Guitarists find their place on the neck by marks in the fingerboard. This mark is for the third and fifth frets, so each guitar takes two: 800 a year.

- It is let into dark wood 6.5 mm thick whose face is rounded across at 381 mm radius.
- Clear length between frets is 26 mm at the tighter place; the board is at least 50 mm wide.
- It must read at a glance in stage light, and look like an ornament, not a plain dot.
- It is glued in and then levelled with the board, so it must sand cleanly.
- Strings and fingertips rub over it for years.
- The smallest cutter for the mark and its recess is 0.794 mm.
- The recess is 1.6 mm deep at the crown of the board's face, and 0.15 mm wider than the mark all round; dark glue fills the play.

White acrylic stands out on dark wood, sands level with it, and comes as flat sheet that can be cut in batches.

The mark is a symmetrical leaf and scroll figure, about 21 mm across and 14 mm along the neck, so it stays well clear of the frets. Every corner of the outline is rounded as far as its sides allow. The tightest hollow comes out at 0.47 mm radius, which the 0.794 mm cutter can follow, so no corner needs hand work.

It is 2 mm thick. Across half its width the board's face falls by only 0.15 mm, so levelling a flat piece to the curve takes little more off its ends than off its middle, and the recess leaves most of the board's thickness below.

A piece of 1.5 mm sheet would be too thin for its recess: on the floor, 1.6 mm down, its middle would lie 0.1 mm below the board's face, where sanding the mark can't bring it level. At 2 mm the piece stands 0.4 mm proud in the middle and 0.55 mm at its two ends across the board, and is sanded down to the wood. Acrylic sheet varies in thickness, so each sheet is measured before it is cut, and must be at least 1.7 mm.

The part in CadQuery (millimetres):

```python
"""Inlay."""

import cadquery as cq

INLAY_T = 2  # stands 0.4 proud of its recess until it is sanded level
INLAY = ((0, 8.6), (2, 4.4), (0.7, 1.2), (3.6, 3.4), (7.6, 0.4), (10.6, 1), (10.6, -0.6), (7.2, -2.6), (3.8, 0.5), (2, -0.6), (3, -3.6), (1, -3.8), (0, -9.6))


def smooth(half):
    """A symmetric outline with every corner of its polygon rounded as far as its sides allow."""
    points = [cq.Vector(x, y, 0) for x, y in (*half, *((-x, y) for x, y in half[-2:0:-1]))]
    arcs = []
    for a, p, b in zip(points[-1:] + points, points, points[1:] + points[:1]):
        reach = 0.5 * min((a - p).Length, (b - p).Length)
        start = p + (a - p).normalized() * reach
        end = p + (b - p).normalized() * reach
        arcs.append(cq.Edge.makeTangentArc(start, p - a, end))
    lines = [
        cq.Edge.makeLine(a.endPoint(), b.startPoint())
        for a, b in zip(arcs, arcs[1:] + arcs[:1])
        if (a.endPoint() - b.startPoint()).Length > 1e-6
    ]
    return cq.Wire.assembleEdges(arcs + lines)


result = cq.Workplane("XY").add(smooth(INLAY)).toPending().extrude(INLAY_T)
```
